The right wing of our survey aircraft ends in a flat face 1,420 mm from the centre line and needs a tip that brings the half span to 1,500 mm.

The face is a four-digit NACA section with a chord of 148 mm, 12 % thick with 2.2 % camber at 40 % of the chord. Its trailing edge is 0.9 mm thick. It offers two sockets on the camber line, 7 mm deep. The front one is round, 5.3 mm, 30 mm behind the leading edge. The rear one is a slot, 5.3 x 6.3 mm, 92 mm behind it, long towards the front one. An oval opening lies between them. The tip is bonded on for good and must line up with the wing's surface without a jig.

Air load at 3.5 g is about 6 N. The tip may scrape the ground in a crosswind landing. Volume: 100 right-hand tips a year.

Six newtons ask for almost no structure, so shape and fit decide. The form curves in every direction, which suits sintered PA12, painted like the wing.

- Over 80 mm the chord falls from 148 to 56 mm, while the leading edge sweeps back by 70 mm and the tip droops by 26 mm. That rounds the plan and leaves no square end to catch.
- The wall is 1.3 mm in the plane of each section. At the leading edge, which slants back, it thins to about 0.8 mm where the hollow ends. The hollow stops 63 mm out, so the last 17 mm are solid and can take a scrape and be sanded.
- A 2 mm rib closes the root and gives the glue a face. Its oval window lets the powder out before bonding.
- Two 5 mm pegs, 6 mm long with a lead-in, fit the sockets. The front one locates the tip. The rear one sets only its angle, because its slot takes up any error in the 62 mm between them.

The part in FreeCAD (millimetres):

```python
"""Wing tip right."""

import math

import FreeCAD as App
import Part
from FreeCAD import Vector

END_RIB = 2
LEAD_IN = 0.5
INCIDENCE = 4
DIHEDRAL = 1
SWEEP = 1.2  # of the leading edge, aft
JOINT_X = 505
TIP_X = 1420
CHORDS = [(0, 280), (JOINT_X, 258), (TIP_X, 148)]  # 0.66 m2 for the whole wing with both tips
TIP_ROWS = [(0, 148, 0, 0), (24, 143, 2, 1.5), (46, 132, 9, 6), (63, 114, 22, 13), (74, 90, 41, 20), (80, 56, 70, 26)]  # out, chord, back, droop
EDGE = 0.9
PEG = 5


def tan(degrees):
    return math.tan(math.radians(degrees))


def cos(degrees):
    return math.cos(math.radians(degrees))


def sin(degrees):
    return math.sin(math.radians(degrees))


def peg(d, root, tip):
    """A rod with a lead-in at its tip."""
    way = tip - root
    body = Part.makeCylinder(d / 2, way.Length, root, way)
    return body.makeChamfer(LEAD_IN, [e for e in body.Edges if e.CenterOfMass.distanceToPoint(tip) < 0.01])


class Foil:
    """A lifting surface along +x with its origin at the root's leading edge: four-digit sections and a blunt trailing edge."""

    def __init__(self, chords, thickness, camber, sweep=0, dihedral=0, incidence=0):
        self.chords, self.thickness, self.camber = chords, thickness, camber
        self.sweep, self.dihedral, self.incidence = sweep, dihedral, incidence

    def chord(self, x):
        (x0, c0), (x1, c1) = self.chords[:2] if x <= self.chords[1][0] else self.chords[-2:]
        return c0 + (c1 - c0) * (x - x0) / (x1 - x0)

    def point(self, x, aft, up):
        turn = self.incidence
        return Vector(x, aft * cos(turn) + up * sin(turn) + x * tan(self.sweep), up * cos(turn) - aft * sin(turn) + x * tan(self.dihedral))

    def heights(self, chord, f):
        """Camber and half thickness at the fraction f of the chord."""
        camber = (0.8 * f - f * f) / 0.16 if f < 0.4 else (0.2 + 0.8 * f - f * f) / 0.36
        thick = 0.2969 * math.sqrt(f) - 0.126 * f - 0.3516 * f**2 + 0.2843 * f**3 - 0.1036 * f**4
        return chord * self.camber * camber, chord * 5 * self.thickness * thick + f * EDGE / 2

    def middle(self, x, f):
        return self.point(x, f * self.chord(x), self.heights(self.chord(x), f)[0])

    def skin(self, x, s, inset, chord):
        """s runs from -1 under the trailing edge through 0 at the nose to 1 above the trailing edge."""

        def on(t):
            camber, thick = self.heights(chord, t * t)
            return self.point(x, chord * t * t, camber + math.copysign(thick, t))

        way = (on(s + 1e-4) - on(s - 1e-4)).normalize()
        return on(s) + Vector(0, way.z, -way.y) * inset

    def section(self, x, inset, chord, count=28):
        end = math.sqrt(1 - inset * 10 / chord)
        points = [self.skin(x, -end + 2 * end * k / count, inset, chord) for k in range(count + 1)]
        curve = Part.BSplineCurve()
        curve.interpolate(Points=points, Parameters=[float(k) for k in range(count + 1)])
        return Part.Wire([curve.toShape(), Part.makeLine(points[-1], points[0])])

    def rib(self, x0, thick, windows):
        """A rib with oval windows, each given by its middle and length as fractions of the chord."""
        chord = self.chord(x0)
        rib = Part.makeBox(thick, 2 * chord, 120, Vector(x0, -chord / 2, -60))
        for f, length in windows:
            at = self.middle(x0, f)
            aft = self.point(0, length * chord / 2, 0)
            up = self.point(0, 0, 0.68 * self.heights(chord, f)[1])
            oval = Part.Wire([Part.Ellipse(at + aft, at + up, at).toShape()])
            rib = rib.cut(Part.Face(oval).extrude(Vector(thick, 0, 0)))
        return rib


WING = Foil(CHORDS, 0.12, 0.022, SWEEP, DIHEDRAL, INCIDENCE)
TIP_PEGS = [WING.middle(TIP_X, f) for f in (0.2, 0.62)]


def make_wing_tip_left():
    def loft(rows, inset):
        sections = [WING.section(TIP_X + out, inset, chord).translated(WING.point(0, back, -droop)) for out, chord, back, droop in rows]
        return Part.makeLoft(sections, True, False, False, 8)

    tip = loft(TIP_ROWS, 0)
    room = loft([(-1, *TIP_ROWS[0][1:]), *TIP_ROWS[1:-2]], 1.3)
    tip = tip.cut(room.cut(WING.rib(TIP_X - 2, END_RIB + 2, [(0.41, 0.22)])))
    return tip.fuse([peg(PEG, at + Vector(1, 0, 0), at + Vector(-6, 0, 0)) for at in TIP_PEGS])


part = make_wing_tip_left()

result = part.mirror(Vector(0, 0, 0), Vector(1, 0, 0))
Part.show(result)
```
